- This part makes a small air valve tight: it sits in the front of a brass piston and closes an outlet in a flat aluminium floor.
- Datum: the piston's front face. The piston has a round pocket, 7 mm across and 1.2 mm deep.
- The outlet is 4.5 mm across, on the same axis, with a plain edge. When the valve is shut, the floor lies 0.5 mm ahead of the datum.
- A spring and air press it shut with about 40 N in all. It may stay shut for days.
- Air at up to 0.6 MPa flows past its edge when the valve opens, and must not lift it out.
- The air is filtered but carries some oil.
- It is never changed alone; the piston is replaced with it.
- 2,400 a year.

Nothing can clamp the seal without getting in the way of the seat, and air flows past its edge. So it is moulded straight into the finished piston: nitrile is pressed into the primed pocket and vulcanised there.

It fills the 7 mm pocket and is 2 mm thick, so 0.8 mm stands proud. The floor is 0.5 mm away, which leaves 0.3 mm of squeeze, and the brass does not touch the seat.

The front edge is rounded by 0.5 mm, which takes away the corner that the air stream would catch. A flat of 6 mm remains on the 4.5 mm outlet, so the contact ring has π/4 × (6² - 4.5²) = 12.4 mm². At 40 N that is 3.2 MPa. I choose a hard grade, 80 Shore A, to limit the dent that the outlet's edge leaves after long periods shut.

CAD program (CadQuery, mm):

```python
"""Poppet seal. Nitrile of 80 Shore A, vulcanised into the piston's pocket. z runs forward from the piston's back; its front face, the datum, is at z = 14."""

import cadquery as cq

PISTON_L = 14
POPPET_D, POPPET_T, POPPET_POCKET = 7, 2, 1.2  # shut, it is pressed 0.3 into its seat
POPPET_Z = PISTON_L - POPPET_POCKET

seal = (
    cq.Workplane("XY", origin=(0, 0, POPPET_Z))
    .circle(POPPET_D / 2)
    .extrude(POPPET_T)
    .faces(">Z")
    .edges()
    .fillet(0.5)
)

result = seal
```
